Seen from the aisle, this plate is the whole front of a 5U rack drawer, among black brushed-metal equipment, and no fasteners may show on it. Heights are from the fixed housing's lower edge. The housing's front is 221.45 mm high and its sides 438 mm apart; rack screws with 12 mm heads sit 232.55 mm either side of centre. The next unit below may be only 0.8 mm under the housing. The plate must rest against the underside of the drawer's floor, 3.3 mm up and 405.6 mm wide, to set its own height. Behind the plate stands the drawer's front wall, 1 mm thick, with four upright slots for fixings, 7 mm high and 6.2 mm wide, centred 185 mm either side of centre, 30 and 195 mm up. A latch collar, 43.5 mm wide, fills heights 169.25 to 200.75 mm at rest; the plate guides it with 0.25 mm a side and stops it there and 5.5 mm lower. A lock barrel, 19 mm with flats 16 mm apart (upper and lower), goes 54 mm right of centre, 187.5 mm up. Fingers touch it daily. We need 3,000 a year.

Daily fingers and a brushed look point to anodising, which lets the grain show and does not flake as paint can. I take 5052 aluminium, which folds well, in 2.3 mm sheet grained along its width. It is laser-cut and folded once, has studs welded to its back, and is then anodised.

The plate is 444.5 mm wide, so it covers the housing's sides and stops about 4 mm short of the rack screws' heads. It runs from 1 mm up to the housing's top; the 1 mm keeps it off the unit below.

The lower edge folds back 20 mm under the floor and sets the height. The fold is as wide as the floor, and a 0.6 mm slit at each end keeps the sheet from tearing there.

The latch opening is 44 × 37 mm: the collar's width plus 0.25 mm a side, and its 31.5 mm height plus the 5.5 mm stroke, so its two ends are the stops. The lock hole is 19.2 mm with flats 16.2 mm apart, which keep the barrel from turning.

The fold only rests against the floor, so without fixings nothing would hold the plate to the drawer. Before it is anodised, four M4 studs, 8 mm long and of aluminium, are therefore welded to its back, 185 mm either side of centre at heights of 30 and 195 mm. Capacitor discharge welds them without marking the face. Behind the drawer's front wall, M6 washers pass over the studs' 5.5 mm flanges, and M4 flange nuts, whose 10 mm flanges span the washers' 6.4 mm holes, then hold the plate out of sight.

The part in CadQuery (millimetres):

```python
"""Faceplate."""

import cadquery as cq

SIDES = (-1, 1)
PANEL_H = 221.45
SLEEVE_T = 1.5
SLEEVE_W = 438
CORNER_R = 1
SLIDE_T = 12.7
SLIDE_GAP = SLIDE_T + 0.5  # room for a ball slide at each side of the drawer
FACE_W, FACE_T = 444.5, 2.3  # the faceplate laps over the housing's front; its brushed grain is not drawn
FACE_LOW = 1  # the drawer runs this far above the sleeve's lower edge, clear of the unit below
FLOOR_Z = FACE_LOW + FACE_T
PAD_H = 1.5
BOX_W = SLEEVE_W - 2 * (SLEEVE_T + SLIDE_GAP + PAD_H)
LAP = 20  # reach of the fold under the floor
FOLD_RELIEF = 0.6  # a slit keeps each end of the fold from tearing
LATCH_Z = 187.5
POCKET_W = 39.5
POCKET_H = 22.5
WALL = 2
PLAY = 0.25
STROKE = 5.5
COLLAR_W, COLLAR_TOP = POCKET_W + 2 * WALL, POCKET_H / 2 + WALL
LUG_D = 6.5
LUG_Y = -15
COLLAR_BOTTOM = LUG_Y - LUG_D / 2
CUT_OUT = (COLLAR_W + 2 * PLAY, COLLAR_TOP - COLLAR_BOTTOM + STROKE)
CUT_OUT_Z = LATCH_Z + COLLAR_TOP - CUT_OUT[1] / 2
LOCK_X = 54
LOCK_HOLE, LOCK_HOLE_FLAT = 19.2, 16.2  # the standard 3/4 inch hole with two flats
STUDS = [(x, z) for x in (-185, 185) for z in (30, 195)]  # welded to the faceplate's back before anodising
STUD_D, STUD_L, STUD_FLANGE = 4, 8, (5.5, 1)  # M4, threads not drawn


def front_openings():
    """Cut-outs for latch and lock, seen from the front. The latch stops on both ends of the faceplate's."""
    lock_plane = cq.Workplane("XZ", origin=(LOCK_X, 0, LATCH_Z))
    lock = (
        lock_plane.circle(LOCK_HOLE / 2)
        .extrude(FACE_T)
        .intersect(lock_plane.rect(2 * LOCK_HOLE, LOCK_HOLE_FLAT).extrude(FACE_T))
    )
    latch = (
        cq.Workplane("XZ", origin=(0, 0, CUT_OUT_Z))
        .rect(*CUT_OUT)
        .extrude(FACE_T)
        .edges("|Y")
        .fillet(CORNER_R)
    )
    return latch, lock


def flat_front():
    """The faceplate's flat front, with the reliefs beside its fold."""
    front = (
        cq.Workplane("XZ", origin=(0, 0, (FACE_LOW + PANEL_H) / 2))
        .rect(FACE_W, PANEL_H - FACE_LOW)
        .extrude(FACE_T)
        .edges("|Y")
        .fillet(CORNER_R)
    )
    lower_edge = cq.Workplane("XZ", origin=(0, 0, FACE_LOW))
    fold_gap = lower_edge.rect(BOX_W, 4 * FACE_T).extrude(FACE_T)
    reliefs = (
        lower_edge.pushPoints([(s * (BOX_W + FOLD_RELIEF) / 2, 0) for s in SIDES])
        .slot2D(5 * FACE_T, FOLD_RELIEF, 90)
        .extrude(FACE_T)
    )
    latch, lock = front_openings()
    return front.cut(fold_gap).cut(reliefs).cut(latch).cut(lock)


t = FACE_T
fold = (  # fold under the floor
    cq.Workplane("YZ")
    .moveTo(-t, FLOOR_Z + 2 * t)
    .lineTo(-t, FLOOR_Z + t)
    .tangentArcPoint((2 * t, -2 * t))
    .lineTo(LAP, FACE_LOW)
    .lineTo(LAP, FLOOR_Z)
    .lineTo(t, FLOOR_Z)
    .tangentArcPoint((-t, t))
    .lineTo(0, FLOOR_Z + 2 * t)
    .close()
    .extrude(BOX_W / 2, both=True)
)

stud_seats = cq.Workplane("XZ").pushPoints(STUDS)
flanges = stud_seats.circle(STUD_FLANGE[0] / 2).extrude(-STUD_FLANGE[1])
shanks = stud_seats.circle(STUD_D / 2).extrude(-STUD_L)

result = flat_front().union(fold).union(flanges).union(shanks)
```
